The brush roller of a robot vacuum is driven at one end and must come out by hand for cleaning. Design the piece that closes the driven end of its core and takes up the torque. Measure outward from the core's end face.

- Core: ABS extrusion, 18 mm round, with a 7 mm square bore. The joint is permanent.
- A felt ring, 22 outside, 10 inside and 2 thick, is glued on to keep hair out. The brush housing's wall begins at 5 mm.
- Drive socket: 7.35 mm square. Its mouth is flared by 12 degrees from 4 to 7 mm, and then it runs straight on to 12.8 mm.
- To come out, the roller tilts by 7.5 degrees with this end still in the socket.
- Torque: 0.05 N m in use, 0.3 N m when jammed.
- 50,000 a year.

The piece joins two squares, one fixed in the core and one loose in the socket, with a flange between them for the felt.

- Inner plug: 6.95 square and 9 mm long. It's ABS like the core, so the two glue well, and the square carries the torque even if the glue fails.
- Flange: 22 across and 2 thick. With the felt it ends at 4 mm, 1 mm short of the housing.
- Outer stub: 7 square, ending at 9 mm. Only its last 2 mm lie in the straight part of the socket. A longer grip would bind when the roller tilts.

A jam twists the stub with 300 / (0.208 x 7³), about 4 MPa, a little more with its hole. That's low. The short grip is the weak spot, so wear of the stub's edges has to be tested.

Both squares have a 4 mm hole from their ends, which keeps the walls even and prevents sink marks. The piece is injection moulded and gated at the flange.

CAD program (FreeCAD, mm):

```python
"""Roller drive end."""

import math
import FreeCAD as App
import Part
from FreeCAD import Vector

DRAFT = 0.6


def slope(angle):
    return math.tan(math.radians(angle))


CORE_D = 18
CORE_X = 75
SQUARE = 7
DECK_X = 82
SOCKET_LAND = 2


def plate(width, r, z):
    c = width / 2 - r
    centres = [(c, c), (-c, c), (-c, -c), (c, -c)]
    arcs = [
        Part.ArcOfCircle(Part.Circle(Vector(x, y, z), Vector(0, 0, 1), r), k * math.pi / 2, (k + 1) * math.pi / 2)
        for k, (x, y) in enumerate(centres)
    ]
    edges = []
    for arc, following in zip(arcs, arcs[1:] + arcs[:1]):
        edges.append(arc.toShape())
        edges.append(Part.LineSegment(arc.EndPoint, following.StartPoint).toShape())
    return Part.Wire(edges)


def pad(width, r, z0, z1, draft=DRAFT):
    """A rounded square extruded from z0 to z1; it narrows toward z1 by the draft."""
    inset = abs(z1 - z0) * slope(draft)
    return Part.makeLoft([plate(width, r, z0), plate(width - 2 * inset, r - inset, z1)], True, True)


def peg(d, z0, z1, draft=DRAFT):
    """A round post or core pin, d across at z0 and drafted toward z1."""
    height = abs(z1 - z0)
    way = Vector(0, 0, math.copysign(1, z1 - z0))
    return Part.makeCone(d / 2, d / 2 - height * slope(draft), height, Vector(0, 0, z0), way)


def roller_end():
    """A flange with a square plug for the core; z runs outward from the core's end."""
    tip = DECK_X + SOCKET_LAND - CORE_X
    flange = Part.makeCylinder((CORE_D + 4) / 2, 2)
    plug = pad(SQUARE - 0.05, 0.4, 0, -9, 0.5)
    stub = pad(SQUARE, 0.6, 2, tip)
    end = flange.fuse(plug).fuse(stub).removeSplitter()
    for z0, z1 in ((-9, 0), (tip, 2)):
        end = end.cut(peg(4, z0, z1))
    return end


result = roller_end()
Part.show(result)
```
